Folding arm for the right front rotor of a 126 g drone; 200,000 a year. Dimensions in mm from the hinge axis, heights from the upper hinge ear's face.
- Hinge: a post of 4.4 diameter between ears 7.0 apart.
- A spring tooth of 0.5 radius, from -0.3 to -3.8, presses toward the axis, and yields more readily to an unfolding arm. Its centre seats at 5.55. It must click with the arm open, when it stands behind the hinge, 23° off the arm's line on the open stop's side, and again when the arm has folded by 106°.
- Open stop: an edge 6.4 to one side of the arm's line, at 3 to 14. Folded stop: a block 4 to the other side, at 10 to 13.
- Rotor shaft at 74.5, in a bush of 3 diameter from 1.4 to 2.9; gear wheel below it, 5.6 in radius.
- Motor of 8 diameter, its axis at 67.75 and its top at -0.7; its pinion is 1.72 in radius and reaches up to 1.4.
- Two 0.8 leads run from the motor past the hinge.
- A cover closes the underside at -10.3.
- A guard sits under the pod at -9.2; its tongue, 4.8 wide, stands at 85.0 to 86.0 and reaches up to -7.6.
- Thrust 0.45 N upward; knocks in use.

Full thrust puts only 0.45 N x 74.5 mm = 34 mN·m on the hinge, so low mass and room for the drive shape this arm. It is an ABS moulding, a channel with 1 mm walls that is open below for gears and leads.

The neck is 6.8 mm deep to turn between the ears; beyond it the beam deepens to 11.2 mm. The hinge ring has a 4.6 mm bore and two V notches, about 0.6 mm deep for the open arm and 0.7 mm for the folded one; the round tooth sinks 0.55 mm into each. The folded notch has one steeper flank, because the slanted spring yields more readily to an unfolding arm. The ring stops 3 mm above the neck's underside, and the leads pass there, round a 6.6 mm hub.

The round pod has a 2.96 mm seat for the pressed bush. Its wall is cut back round the pinion to leave about 0.4 mm. Two bosses beside the shaft and one near the root take the cover's screws, and grooves in the flanks catch its clips. Six vents open the top of the beam.

The model, in build123d:

```python
"""Front arm right: x runs from the hinge axis to the rotor shaft, the folded stop is on +y, and z = 0 is the pod's top, 2.9 above the upper hinge ear's face."""

import math
from functools import cache
from build123d import *

WALL = 1
DRAFT = 1.0
PLAY = 0.2  # between mouldings that move
PILOT = {1.4: 1.1, 1.7: 1.35, 2.2: 1.75}  # pilot holes of tapping screws, by the screw's diameter
SIDES = (1, -1)
REACH = 74.5
FOLDED = 83
FRONT = dict(y=-37, z=46, sweep=23, outer=6.4, inner=7.5, split=-6.4)
REAR = dict(y=27, z=22.5, sweep=35, outer=4.6, inner=4.8, split=-8.5)
ARM_TOP, ARM_BOTTOM, ARM_HALF = -2, -13.2, 6.4
NECK_TOP, NECK_BOTTOM, NECK_INNER, NECK_END, ROOT_END = -3, -9.8, 4, 15, 19.5
RING_R, RING_BOTTOM, RING_EDGE, HUB_D, POST_D = 5.6, -6.8, 0.4, 6.6, 4.4
NECK_RIB = (-2.2, 0.4)
NOTCH_DEPTH, NOTCH_FLANK, FOLDED_FLANK, CLICK_R = 0.55, 30, 65, 0.5  # V notches for the round tooth of a click spring, which holds about 45 mN m open and 24 folded
CLICK_SEAT = RING_R - NOTCH_DEPTH + CLICK_R
POD_R, POD_BORE_R, POD_BOTTOM, POD_STEP = 10.2, 9.1, -12, -10.8
POD_ROOM_R, POD_SCREW_R, POD_SCREW_ANGLE, POD_RIB_ANGLE = 8.9, 7.5, 80, 36  # two screws draw the cover's bowl against their bosses and two ribs
LUG_R, LUG_TOP = 12.8, -7
BAND_X, BAND_WIDTH, BAND_PROUD = 63.8, 1.2, 0.5
VENT_X, VENT_PITCH, VENT_Y, VENT_SIZE = 51.5, 5.6, 4, (3.6, 1)
CLIP_X = 60.5
CLIP_WIDTH = 2.6
CLIP_Z = -6.4
CLIP_BARB = 0.45
COVER_SCREW_X = 25
COVER_SINK = 1.3
MODULE = 0.3
PINION_TEETH = 9
WHEEL_TEETH = 36
SHIFT = 0.3
CENTRES = MODULE * (PINION_TEETH + WHEEL_TEETH) / 2
MOTOR_TOP = -3.6
ROOF_Z = -1.1
BUSH_D = 3
BUSH_LONG = 1.5
FLANGE_D = 4
PINION_R, PINION_ROOM = MODULE * (PINION_TEETH / 2 + 1 + SHIFT), 0.45  # over its tips, and from them to the pod's wall
PRESS = 0.04  # interference of the bush in its seat


def rect(x0, x1, y0, y1, r=0.0):
    return [(x0, y0, r), (x1, y0, r), (x1, y1, r), (x0, y1, r)]


def pad(wide, long, r=0.0):
    return rect(-wide / 2, wide / 2, -long / 2, long / 2, r)


def lean(height, draft=DRAFT):
    return abs(height) * math.tan(math.radians(draft))


def outline(corners, z=0.0, inset=0.0):
    """A closed wire at height z through corners (x, y, radius), moved inward by inset."""
    if sum(a[0] * b[1] - b[0] * a[1] for a, b in zip(corners, corners[1:] + corners[:1])) < 0:
        corners = corners[::-1]
    points, turns = [Vector(c[0], c[1], z) for c in corners], []
    for k, (corner, point) in enumerate(zip(corners, points)):
        a, b = (point - points[k - 1]).normalized(), (points[(k + 1) % len(points)] - point).normalized()
        angle = math.atan2(a.cross(b).Z, a.dot(b))
        point = point + Vector(0, 0, 1).cross(a + b) * (inset / (1 + a.dot(b)))
        radius = max(corner[2] - inset * math.copysign(1, angle), 0.15) if corner[2:] and corner[2] else 0
        run = radius * math.tan(abs(angle) / 2)
        bulge = (b - a).normalized() * (radius / math.cos(angle / 2) - radius) if radius else Vector()
        turns.append((point - a * run, point + bulge, point + b * run, radius))
    edges = []
    for (start, middle, end, radius), following in zip(turns, turns[1:] + turns[:1]):
        edges += [Edge.make_three_point_arc(start, middle, end)] if radius else []
        edges.append(Edge.make_line(end, following[0]))
    return Wire(edges)


class Tapered(BasePartObject):
    """An outline lofted through levels (z, inset)."""

    def __init__(self, corners, *levels, mode=Mode.ADD):
        super().__init__(Solid.make_loft([outline(corners, z, inset) for z, inset in levels], ruled=True), mode=mode)


class Prism(Tapered):
    """An outline at z0, extruded to z1 with draft."""

    def __init__(self, corners, z0, z1, inset=0.0, draft=DRAFT, mode=Mode.ADD):
        super().__init__(corners, (z0, inset), (z1, inset + lean(z1 - z0, draft)), mode=mode)


class Turned(BasePartObject):
    """A section (r, z, radius) revolved about z."""

    def __init__(self, section, mode=Mode.ADD):
        super().__init__(Solid.revolve(Face(outline(section)).rotate(Axis.X, 90), 360, Axis.Z), mode=mode)


class Pin(Turned):
    """A round boss or core of diameter d at z0, drafted toward z1; tip chamfers that end, mouth leads into the other."""

    def __init__(self, d, z0, z1, draft=DRAFT, tip=0.0, mouth=0.0, mode=Mode.ADD):
        r0, r1, way = d / 2, d / 2 - lean(z1 - z0, draft), math.copysign(1, z1 - z0)
        start = [(r0 + mouth, z0), (r0, z0 + way * mouth)] if mouth else [(r0, z0)]
        end = [(r1, z1 - way * tip), (r1 - tip, z1)] if tip else [(r1, z1)]
        super().__init__([(0, z0), *start, *end, (0, z1)], mode=mode)


class Across(BasePartObject):
    """A side view extruded from a to b: (x, z) along "y", or (y, z) along "x"."""

    def __init__(self, corners, along, a, b, mode=Mode.ADD):
        plane, way = (Plane.YZ.offset(a), (b - a, 0, 0)) if along == "x" else (Plane.XZ.offset(-a), (0, b - a, 0))
        super().__init__(Solid.extrude(Face(outline(corners)).moved(plane.location), way), mode=mode)


CUT, KEEP = Mode.SUBTRACT, Mode.INTERSECT


def arm_plan(pair):
    outer, inner = pair["outer"], pair["inner"]
    return [(0, 1 - min(outer, RING_R)), (2.5, -outer), (ROOT_END + 1, -outer), (REACH - 12, -ARM_HALF - 0.02), (REACH - 4, -ARM_HALF),
            (REACH - 4, ARM_HALF), (REACH - 12, ARM_HALF + 0.02), (ROOT_END, inner), (NECK_END, NECK_INNER), (0, NECK_INNER)]


@cache
def arm_body(front, inset=0.0):
    """Beam of an arm, or with an inset the room in it."""
    pair, drop = FRONT if front else REAR, bool(inset)
    top = [(REACH, ARM_TOP - inset), (ROOT_END - 2 + inset / 3, ARM_TOP - inset), (NECK_END + inset / 3, NECK_TOP - inset), (-1, NECK_TOP - inset)]
    under = [(-1, ARM_BOTTOM - 1)] if inset else [(-1, NECK_BOTTOM), (NECK_END, NECK_BOTTOM), (ROOT_END, ARM_BOTTOM)]
    with BuildPart() as part:
        Tapered(arm_plan(pair), (ARM_BOTTOM - 2, inset - lean(5.4, 0.6)), (ARM_TOP - 0.5 - inset / 2, inset + lean(7.3, 0.6)), (ARM_TOP + 0.1, inset + 0.6))
        Across(top + under + [(REACH, ARM_BOTTOM - drop)], "y", -10, 10, mode=KEEP)
    return part.part


def notch(rising):
    """A V round the seated tooth, x outward; its flank on +y rises at that angle, the other at NOTCH_FLANK."""
    a, b = math.radians(rising), math.radians(NOTCH_FLANK)
    x, y = -CLICK_R * (math.sin(a) + math.sin(b)) / math.sin(a + b), CLICK_R * (math.cos(b) - math.cos(a)) / math.sin(a + b)
    return [(x, y), (x + 1.6, y - 1.6 / math.tan(b)), (x + 1.6, y + 1.6 / math.tan(a))]


def round_pod(radius, angle):
    """Two places in the pod, at that angle to each side of the arm's line, with x outward."""
    return [Location((REACH, 0, 0), side * angle) * Pos(radius, 0) for side in SIDES]


def round_end(half, long):
    """A strip along x whose inner end is round about the origin."""
    return [(-half, -half, half - 0.05), (long, -half), (long, half), (-half, half, half - 0.05)]


POD_SCREWS = round_pod(POD_SCREW_R, POD_SCREW_ANGLE)


@cache
def make_arm(front, way):
    pair = FRONT if front else REAR
    with BuildPart() as lug:
        Turned([(POD_R - 0.6, POD_BOTTOM), (LUG_R, POD_BOTTOM), (LUG_R - 0.1, LUG_TOP - 2.2, 1), (POD_R - 0.6, LUG_TOP + 0.4)])
        Prism([(3, -8.6), (14, -6), (14, 6), (3, 8.6)], POD_BOTTOM, 0, mode=KEEP)
        Prism(rect(POD_R + 0.2, LUG_R - 1.2, -2.6, 2.6), POD_BOTTOM, POD_BOTTOM + 1.8, mode=CUT)  # takes the guard's tongue
    with BuildPart() as part:
        add(arm_body(front))
        with Locations((REACH, 0)):
            Turned([(0, 0), (POD_R - 1.5, 0, 0.4), (POD_R - 1.3, -0.6), (POD_R - 0.15, -0.6, 0.6), (POD_R, POD_BOTTOM), (0, POD_BOTTOM)])
            add(lug.part)
        with Locations((BAND_X, 0)):
            band = pad(BAND_WIDTH, 2 * (ARM_HALF + BAND_PROUD))
            Tapered(band, (ARM_BOTTOM, -0.1), (ARM_TOP, 0.02), (ARM_TOP + BAND_PROUD, 0.35))
        with BuildPart(mode=CUT):
            add(arm_body(front, WALL))
            rib = [(0, NECK_RIB[0]), (NECK_END, NECK_RIB[0]), (COVER_SCREW_X, -0.7), (COVER_SCREW_X, 0.7), (NECK_END, NECK_RIB[1]), (0, NECK_RIB[1])]
            Prism(rib, ARM_TOP, NECK_BOTTOM, draft=0.6, mode=CUT)
            with Locations((REACH, 0)):  # the pod's wall stays above the motor, and holds it down
                Pin(2 * POD_R, MOTOR_TOP + PLAY, 0, mode=CUT)
        with Locations((REACH, 0)):
            Turned([(0, ROOF_Z), (POD_ROOM_R - 0.8, ROOF_Z), (POD_ROOM_R, ROOF_Z - 0.8), (BOWL_R - 0.05, POD_STEP), (BOWL_R, ARM_BOTTOM - 1), (0, ARM_BOTTOM - 1)], mode=CUT)
            Pin(FLANGE_D + 1.2, ROOF_Z + 0.1, -BUSH_LONG)
            Pin(BUSH_D - PRESS, -BUSH_LONG, 1, draft=0, mouth=0.2, mode=CUT)
        with Locations((REACH - CENTRES, 0)):  # room round the pinion
            Pin(2 * (PINION_R + PINION_ROOM), MOTOR_TOP, ROOF_Z, draft=0.6, tip=0.3, mode=CUT)
        with Locations(*POD_SCREWS):
            Prism(round_end(1.45, 2), POD_STEP, ROOF_Z + 0.1, draft=-0.6)
            Pin(PILOT[1.4], POD_STEP, POD_STEP + 6, draft=0, mouth=0.2, mode=CUT)
        with Locations(*round_pod(POD_ROOM_R, POD_RIB_ANGLE)):
            Prism(rect(-0.8, 0.5, -0.8, 0.8), POD_STEP, ROOF_Z + 0.1, draft=-0.6)
        # hinge ring with its two notches, and the way for the leads under it
        Prism(rect(-1, RING_R + 2.5, NECK_RIB[1], NECK_INNER + 1), NECK_BOTTOM - 1, RING_BOTTOM, mode=CUT)
        Turned([(0, RING_BOTTOM), (RING_R - RING_EDGE, RING_BOTTOM), (RING_R, RING_BOTTOM + RING_EDGE), (RING_R - 0.05, NECK_TOP - RING_EDGE), (RING_R - 0.05 - RING_EDGE, NECK_TOP), (0, NECK_TOP)])
        Pin(HUB_D, RING_BOTTOM + 0.5, NECK_BOTTOM)
        Pin(POST_D + PLAY, NECK_TOP, NECK_BOTTOM, draft=0.5, mouth=0.3, mode=CUT)
        for angle, flank in ((180 + pair["sweep"], NOTCH_FLANK), (180 - FOLDED, FOLDED_FLANK)):  # the slanted leaf yields readily to an unfolding arm, so that flank is steep
            with PolarLocations(CLICK_SEAT, 1, angle):
                Prism(notch(flank), NECK_TOP + 0.5, RING_BOTTOM - 0.1, inset=-0.02, draft=0.6, mode=CUT)
        with Locations((COVER_SCREW_X, 0)):
            Pin(3.6, ARM_TOP - 0.5, ARM_BOTTOM + COVER_SINK)
            Pin(PILOT[1.4], ARM_BOTTOM + COVER_SINK, ARM_BOTTOM + COVER_SINK + 4, draft=0, mouth=0.2, mode=CUT)
        with Locations((VENT_X, 0)), GridLocations(VENT_PITCH, 2 * VENT_Y, 3, 2):
            Prism(pad(*VENT_SIZE, 0.3), ARM_TOP + 0.1, ARM_TOP - WALL - 0.3, mode=CUT)
        for side in SIDES:  # grooves whose floors catch the cover's clips
            Prism(rect(CLIP_X - 2.4, CLIP_X + 2.4, side * (ARM_HALF - 1.6), side * (ARM_HALF - 0.8)), ARM_TOP - 0.6, CLIP_Z - 1, draft=0.6)
            Prism(rect(CLIP_X - CLIP_WIDTH / 2 - 0.2, CLIP_X + CLIP_WIDTH / 2 + 0.2, side * (ARM_HALF - CLIP_BARB - 0.2), side * 9), ARM_TOP + 0.1, CLIP_Z, draft=0.6, mode=CUT)
        if way < 0:
            mirror(about=Plane.XZ, mode=Mode.REPLACE)
    return part.part


BOWL_R = POD_BORE_R - 0.05

result = make_arm(True, 1)
```
